A battery pack of 165 x 65 x 45 mm and 1.05 kg, its edges rounded to 3 mm, lies flat on a sheet inside a rover that may stand on end or hang upside down on a cliff, and this part must hold it there through 5 g bumps, about 52 N in any direction. From the middle of the pack's footprint, the sheet has one M4 thread 46 mm out on each side across the pack's width, and the pack's 5 mm lead leaves one end 24 mm off the middle and 28 mm up. Twelve are needed a year, and a pack must come out with one hand tool.

With only two threads to use, one piece has to hold the pack in all directions. I cut and fold it from 1.5 mm 5052-H32, which takes tight bends.

A bridge 90 mm wide crosses the pack with 0.5 mm to spare on each side and ends in two feet, each with a 4.5 mm hole at 46 mm. That holds the pack down and sideways. A tongue 30 mm wide runs lengthwise along the top and folds down over both ends with 0.2 mm of play, so the pack can't slide out endways.

The lips reach 16.5 mm down the pack's ends. With the whole 52 N at a lip's tip, the bend sees 52 x 16.5 / (30 x 1.5² / 6) = 76 MPa, under half of yield. Their edges are 15 mm off the middle, clear of the lead, whose near side is at 21.5.

CAD program (CadQuery, mm):

```python
"""Battery strap."""

import cadquery as cq

CLEAR = {3: 3.4, 4: 4.5, 5: 5.5, 6: 6.6, 8: 9}
PACK = (165, 65, 45)
STRAP_W = 90
STRAP_T = 1.5
STRAP_Y = 46

STRAP_HOLES = [(0, -STRAP_Y), (0, STRAP_Y)]

back = 2 * STRAP_T  # outside radius of the bends; the inside radius is one thickness
edge, top, half = PACK[1] / 2 + 0.5 + STRAP_T - back, PACK[2], STRAP_W / 2
end = PACK[0] / 2 + 0.2 + STRAP_T - back
drop = PACK[2] + STRAP_T - 2 * back

# Strap over the pack, down its side and out into a foot
strap = (
    cq.Workplane("YZ")
    .moveTo(0, top + STRAP_T)
    .lineTo(edge, top + STRAP_T)
    .tangentArcPoint((back, -back))
    .vLine(-drop)
    .tangentArcPoint((STRAP_T, -STRAP_T))
    .hLine(17)
    .vLine(-STRAP_T)
    .hLine(-17)
    .tangentArcPoint((-back, back))
    .vLine(drop)
    .tangentArcPoint((-STRAP_T, STRAP_T))
    .lineTo(0, top)
    .close()
    .extrude(half, both=True)
    .edges("|Z and >Y")
    .fillet(3)
    .mirror("XZ", union=True)
)

# Arms along the pack, folded down over its ends
arms = (
    cq.Workplane("XZ")
    .moveTo(0, top + STRAP_T)
    .lineTo(end, top + STRAP_T)
    .tangentArcPoint((back, -back))
    .vLine(-15)
    .hLine(-STRAP_T)
    .vLine(15)
    .tangentArcPoint((-STRAP_T, STRAP_T))
    .lineTo(0, top)
    .close()
    .extrude(15, both=True)
    .edges("|X and <Z")
    .fillet(3)
    .mirror("YZ", union=True)
)

holes = cq.Workplane("XY").pushPoints(STRAP_HOLES).circle(CLEAR[4] / 2).extrude(STRAP_T)

result = strap.union(arms).cut(holes)
```
